Rubber tracks carry a 140 kg slope mower. At each end of a track's ground run, a free-turning wheel guides it and carries load.

- The track's inner face runs 75 mm from the axle's centre.
- The wheel runs between two rows of guide horns, 29 mm apart at their base and 18 mm high.
- It turns on two sealed bearings, 20 × 47 × 14 mm, on a fixed axle. A collar holds their inner rings 14 mm apart.
- Spacers of 28 mm diameter lie outside the bearings. The whole set fits between beam flanges 82 mm apart.
- Radial load reaches 1,000 N, at under 150 rpm, in mud and grit.
- The bearings must be replaceable.

Production is 1,600 wheels a year.

Turning this wheel from solid bar would start with about 7.5 kg of metal for a wheel of about 1.8 kg. At 1,600 a year a sand-casting pattern makes more sense, so the wheel is grey iron with only its working faces turned.

The rim is 150 mm in diameter and 24 mm wide, which leaves 2.5 mm to the horns on each side. An 8 mm web joins it to a 62 mm hub. The cast sides have 2 degrees of draft and 4 mm fillets, so the pattern draws cleanly.

The outer bearing rings turn with the wheel, so their seat is bored 0.02 mm under 47 mm for a press fit. Both bearings enter from one side against a shoulder, and a groove for a circlip holds them. The shoulder's 42 mm bore clears the spacer. The hub keeps 7.5 mm of wall round the bearings.

CAD program (CadQuery, mm):

```python
"""Idler."""

from math import radians, tan
import cadquery as cq

IDLER_D = 150
WHEEL_W = 24
RIM_T = 9
WEB_T = 8
HUB_D = 62
HUB_L = 54
WHEEL_DRAFT = 2
WEB_FILLET = 4
COLLAR_L = 14
WHEEL_BEARING = (20, 47, 14)  # 6204-2RS
BEARING_PRESS = 0.02
CLIP_D, CLIP_W, SHOULDER_D = 49.5, 1.85, 42  # groove for DIN 472 47 x 1.75


def wheel_outside(d):
    """Half section of a wheel as cast, from the rim's face to the hub's face."""
    lean, rim = tan(radians(WHEEL_DRAFT)), d / 2 - RIM_T
    return [
        (rim + lean * (WHEEL_W - WEB_T) / 2, WHEEL_W / 2),
        (rim, WEB_T / 2),
        (HUB_D / 2 + lean * (HUB_L - WEB_T) / 2, WEB_T / 2),
        (HUB_D / 2, HUB_L / 2),
    ]


SEAT_END = COLLAR_L / 2 + WHEEL_BEARING[2]
d = IDLER_D

side, seat, groove = wheel_outside(d), (WHEEL_BEARING[1] - BEARING_PRESS) / 2, SEAT_END + 0.2
bore = [
    (seat + 1, HUB_L / 2),
    (seat, HUB_L / 2 - 1),
    (seat, groove + CLIP_W),
    (CLIP_D / 2, groove + CLIP_W),
    (CLIP_D / 2, groove),
    (seat, groove),
    (seat, -SEAT_END),
    (SHOULDER_D / 2, -SEAT_END),
    (SHOULDER_D / 2, -HUB_L / 2),
]

result = (
    cq.Workplane("XZ")
    .polyline([(d / 2, -WHEEL_W / 2), (d / 2, WHEEL_W / 2), *side, *bore, *[(r, -z) for r, z in side[::-1]]])
    .close()
    .revolve(360, (0, 0), (0, 1))
    # where the web meets the rim and the hub, on both sides
    .edges("%CIRCLE")
    .filter(lambda e: abs(abs(e.Center().z) - WEB_T / 2) < 1e-3)
    .fillet(WEB_FILLET)
)
```
